- Keeps the inner rings of two ball bearings apart on the shaft of a drone's lift motor.
- Datum: the lower bearing's upper face. The upper bearing begins 22.8 mm above it.
- The shaft is 25 mm in diameter.
- Each inner ring is 32 mm across its face. The seals and outer rings beyond that must not be touched.
- An M8 screw, tightened to 20 N m, clamps both inner rings and this part against a shoulder.
- It turns with the shaft at up to 2700 rpm. Warm, with some moisture.
- Yearly quantity: 60.

The clamp screw settles the wall. At 20 N m an M8 pulls about 20 / (0.2 x 0.008) = 12.5 kN, and all of it passes through this ring. With an outside of 30 mm and a bore of 25.3 mm, the end face inside its 0.3 mm chamfer has 176 mm². That gives 71 MPa, well within 6061-T6, so steel would only add mass.

An outside of 30 mm also stays 1 mm inside the edge of the bearing's inner ring all round, clear of the seal. The bore has 0.3 mm of play on the shaft, so the ring slides on and lets its faces do the locating.

Those faces must be parallel, or the clamp would bend the shaft. The part is therefore turned from bar and faced at both ends to 22.8 mm.

The model, in build123d:

```python
"""Inner spacer."""

from build123d import *

BAR_H = 80
PLATE_T = 8
PILOT_L = 4
FOOT_Z = BAR_H / 2 + PLATE_T
BORE_D = 25
BEARING_W = 12
BEARING_TOP = 93
INNER_RING_D = 32
WAVE_H = 2.2
BEARING_Z = (FOOT_Z - PILOT_L + WAVE_H, BEARING_TOP - BEARING_W)


def turned(*points):
    """Revolves the outline (radius, z) about z."""
    with BuildSketch(Plane.XZ) as outline:
        with BuildLine():
            Polyline(*points, close=True)
        make_face()
    return revolve(outline.sketch, Axis.Z)


INNER_SPACER = (INNER_RING_D - 2, BORE_D + 0.3, BEARING_Z[1] - BEARING_Z[0] - BEARING_W)
SPACER_EDGE = 0.3


def tube(outside, bore, length):
    c = SPACER_EDGE
    with BuildPart() as ring:
        turned((bore / 2, 0), (outside / 2 - c, 0), (outside / 2, c), (outside / 2, length - c), (outside / 2 - c, length), (bore / 2, length))
    return ring.part


result = tube(*INNER_SPACER)
```
